A window cleaning robot blows out its air through an opening in each flank of its cover, and the user lifts it with fingertips at the same two places. Design the piece that covers one opening and gives the fingers a hold.

The opening is 64 x 13 mm at the outside face, in a flat wall 2 mm thick, and narrows inward by 3 degrees a side. Its centre is the datum. Inside, a rib stands at each end, flush with the opening. The rib's back edge is 10 mm behind the outside face, and the space behind it is free. Fingers pull along the wall, across the opening's long side, away from the glass. The robot weighs 1.2 kg with its pads wet and hangs on two of these. Half the fan's air passes, and fingers must stay out. It goes on from outside, by hand. 100,000 a year.

The pull runs along the wall, so I let the opening take it, not the snaps. Two rails under the plate reach 2 mm into the opening with 0.1 mm of play and bear on its long edges. The hooks keep the grille from falling out, and from tipping: the lip stands out from the wall, so the pull also turns the grille about its upper edge. Half the robot is 5.9 N, and from the middle of the lip's height to the rail's inner edge, where it bears, is 5.6 mm, which makes 33 N mm. The hooks sit 9 mm below the plate's upper edge, so they hold 3.7 N, or 1.8 N each. That puts less than 2 MPa in a hook, which is little for ABS.

The plate is 74 x 18 x 1.6 mm and laps the opening all round. Thirteen slots, 3 mm wide, pass the air and keep fingers out. Below them stands a lip, 60 mm long and 4 mm high, for the fingertips.

At each end a hook reaches back and snaps behind the rib, 10.1 mm from the outside face, with a bite of 0.6 mm. The hooks are long, so they bend easily on the way in.

It is injection moulded in ABS. A barb would normally need a slide; here the steel reaches it through a small window in the plate, and the hook narrows by 3 degrees a side so the steel shuts cleanly.

The model, in CadQuery:

```python
"""Grille. Lies on the cover's flat wall, located both ways by its rails; a hook at each end bites 0.6 behind the cover's ribs.
The fingertips hook under its lip, below the slots.
The origin is the opening's centre on the outside face; Z points out of the cover, Y away from the glass."""

import math
import cadquery as cq

WALL = 2
THIN = 1.6                       # thickness of the plate
DRAFT = 0.6                      # outer faces of the hooks, which the steel in the windows forms
SHUT_OFF = 3                     # edges of openings in which the mould's halves shut on each other
SKIN_DRAFT = 1.5                 # walls that show
VENT_L = 64
VENT_H = 13
VENT_DRAFT = 3
LEDGE_DEPTH = 10
GRILLE_L, GRILLE_H, GRILLE_SLOTS, GRILLE_PITCH, GRILLE_SLOT_W, HOOK_W = 74, 18, 13, 4.5, 3, 8
GRILLE_PLAY, HOOK_BARB, GRIP_L, GRIP_T, GRIP_H = 0.1, 0.8, 58, 2, 4


def tan(degrees):
    return math.tan(math.radians(degrees))


def hook_pair(outline):
    """An outline along the grille, at both its ends; it narrows away from the grille, as the steel that forms a barb must."""
    flank = [(HOOK_W / 2 + z * tan(SHUT_OFF), z) for z in (THIN, -2 * LEDGE_DEPTH)]
    wedge = (
        cq.Workplane("YZ")
        .polyline([*flank, *((-y, z) for y, z in flank[::-1])])
        .close()
        .extrude(GRILLE_L, both=True)
    )
    hook = cq.Workplane("XZ").polyline(outline).close().extrude(HOOK_W, both=True).intersect(wedge)
    return hook.mirror("YZ", union=True)


def hook_windows():
    depth, face, tip = THIN + LEDGE_DEPTH + 0.1, VENT_L / 2 - 0.3, VENT_L / 2 + HOOK_BARB
    return hook_pair([(face, THIN), (face + depth * tan(DRAFT), THIN - depth), (tip, THIN - depth), (tip + depth * tan(SHUT_OFF), THIN)])


edge, catch = VENT_L / 2 - WALL * tan(VENT_DRAFT) - GRILLE_PLAY, -LEDGE_DEPTH - 0.1

plate = (
    cq.Workplane("XY")
    .rect(GRILLE_L, GRILLE_H)
    .extrude(THIN)
    .edges("|Z")
    .fillet(6)
    .faces(">Z")
    .edges()
    .fillet(1)
)

rails = (
    cq.Workplane("XY")
    .rect(2 * edge, VENT_H - VENT_L + 2 * edge)
    .extrude(-WALL)
    .cut(cq.Workplane("XY").rect(VENT_L, VENT_H - 2.6).extrude(-WALL))
)

lip_y = (GRIP_T - GRILLE_H) / 2 + 1.1
lip = (
    cq.Workplane("XY", origin=(0, lip_y, THIN))
    .slot2D(GRIP_L + GRIP_T, GRIP_T)
    .extrude(GRIP_H, taper=SKIN_DRAFT)
    .faces(">Z")
    .edges()
    .fillet(0.6)
)

slots = (
    cq.Workplane("XY")
    .rarray(GRILLE_PITCH, 1, GRILLE_SLOTS, 1)
    .slot2D(VENT_H - 2.8, GRILLE_SLOT_W, 90)
    .extrude(THIN)
)

hooks = hook_pair([(edge - 1.2, 0), (edge, 0), (edge, catch), (edge + HOOK_BARB, catch), (edge + HOOK_BARB, catch - 0.4),
                   (edge - 0.2, catch - 2.2), (edge - 1, catch - 2.2)])

result = plate.union(rails).union(lip).cut(slots).union(hooks).cut(hook_windows())
```
